Where two links of a robot arm are coupled, an open groove runs round the joint. It needs a cover that keeps dust and splashes from the coupling.

Interfaces, from the arm's axis and the groove's middle:
- Two flat shoulders, 14 mm apart, 151 mm in diameter with an edge chamfer of up to 0.5 mm. At two of the three places one of them is only 150.2 mm.
- Between them a smooth PTFE sleeve, 147.4 mm outside diameter and 13.6 mm wide.

Needs:
- At two of the three places one shoulder turns against the cover, up to 360° either way at 120°/s. Drag must stay small.
- Traces of gear grease may reach it.
- It has to pass over the 151 mm shoulder edge when fitted, and come off again for service without tools that scratch paint.
- It should stand no more than 1 mm above the shoulders.

Yearly need: 12,000.

The cover must stretch over a 151 mm edge and then grip a 147.4 mm sleeve. Nitrile rubber does this and stands the grease. The free bore is 146.8 mm: passing the edge stretches it about 3 %, and on the sleeve it stays 0.4 % tight.

The body is 13.6 mm wide, so it clears each shoulder by 0.2 mm and does not rub with its full side. A thin lip on each edge stands out 0.45 mm and presses 0.25 mm into the shoulder. Only these lips drag when the joint turns. On the sleeve their tips lie between about 149.0 and 150.2 mm diameter. On the smaller shoulder the chamfer takes part of that width, and the inner half still touches.

The ring is 2.3 mm thick. On the sleeve it stands about 0.5 mm above the larger shoulder and 0.9 mm above the smaller. Its outer corners are rounded by 0.5 mm.

Lips on both sides rule out a strip cut from sheet, so the ring is compression moulded in one piece without a joint.

CAD program (CadQuery, mm):

```python
"""Large flat ring."""

import cadquery as cq


class Large:
    r, band = 75.5, 14


FLAT_RING = 2
RING_PROUD = 0.2
RING_STRETCH = 0.3
RING_LIP = 0.45


def flat_ring_profile(j):
    """Drawn free: it is stretched over the slide ring, and a lip on each edge wipes the shoulder beside it."""
    half, outer = j.band / 2 - 0.2, j.r + RING_PROUD
    edge = [
        (outer, half),
        (outer - 0.7, half),
        (outer - 0.9, half + RING_LIP),
        (outer - 1.5, half + RING_LIP),
        (outer - 1.7, half),
        (outer - FLAT_RING - RING_STRETCH, half),
    ]
    return [(r, -z) for r, z in edge[::-1]] + edge


j = Large

band = (
    cq.Workplane("XZ")
    .polyline(flat_ring_profile(j))
    .close()
    .revolve(360, (0, 0, 0), (0, 1, 0))
    .edges(cq.selectors.RadiusNthSelector(-1))
    .fillet(0.5)
)

result = band
```
